Users must be able to see through a centrifuge's shut lid whether the rotor has stopped. The lid is a plastic shell over a steel plate. Design the clear piece that fills the opening through both.

The datum is the plate's underside. The plate is 2.28 mm thick and has an 18.6 mm round hole. On the same axis the shell has a 19.8 mm hole that opens into a round recess, 25.3 mm across, whose floor is 30.8 mm above the datum. Below the plate, 18 mm are free before the spinning parts.

It should go in from above by hand, with no tools or glue, and stay put when the lid is slammed. It is wiped with ethanol, and spray from the bowl can reach it from below. Volume: 4,000 a year.

The shell's seat lies 30.8 mm above the plate's underside, so the piece can hold on to both: a disc on top, a tube down to the plate, and snap legs beneath it. Moulded in clear polycarbonate, it is a single part, tough enough for the legs to bend.

The disc is 25 mm across and 1.8 mm thick and rests on the recess's floor. The tube is 18.4 mm outside, a close fit in the plate's hole. Its bore narrows from 16 to 15 mm towards the disc, which gives the core its draft and leaves walls of 1.2 to 1.7 mm.

A slot across the lower end, 11 mm wide at the bottom, splits the tube into two legs. Each carries a barb that stands out 0.6 mm. The barb's lower face is a long ramp for pushing in; its upper face slopes too, which leaves the disc less than 0.1 mm of play. The legs end 3 mm below the plate, clear of the rotor.

The part in CadQuery (millimetres):

```python
"""Window. Its axis is z; the plate's underside is at z = 4 (PLATE_LIFT), not at 0."""

import math

import cadquery as cq

WINDOW_D = 25
WINDOW_FOOT = 1
WINDOW_TOP = 36.6
WINDOW_T = 1.8
WINDOW_TUBE = 18.4
PLATE_LIFT = 4


def turned(*profile):
    """A solid of revolution about z from (r, z) corners."""
    return cq.Workplane("XZ").polyline(profile).close().revolve(360, (0, 0, 0), (0, 1, 0))


def window_bore():
    r, top = WINDOW_TUBE / 2, WINDOW_TOP - WINDOW_T
    return turned((0, 0), (r - 1.2, 0), (r - 1.7, top), (0, top))


r, seat, barb = WINDOW_TUBE / 2, WINDOW_TOP - WINDOW_T, PLATE_LIFT - 0.4
window = (
    turned(
        (0, WINDOW_FOOT),
        (r - 0.2, WINDOW_FOOT),
        (r + 0.6, barb - 0.4),
        (r + 0.6, barb),
        (r, PLATE_LIFT),
        (r, seat),
        (WINDOW_D / 2, seat),
        (WINDOW_D / 2, WINDOW_TOP),
        (0, WINDOW_TOP),
    )
    .edges(">Z")
    .fillet(0.6)
    .cut(window_bore())
)

# leaves two legs that snap under the lid plate
inset = 15 / math.tan(math.radians(87))
slot = (
    cq.Workplane("YZ")
    .polyline([(-11 / 2, 0), (11 / 2, 0), (11 / 2 - inset, 15), (-11 / 2 + inset, 15)])
    .close()
    .extrude(WINDOW_D, both=True)
)

result = window.cut(slot)
```
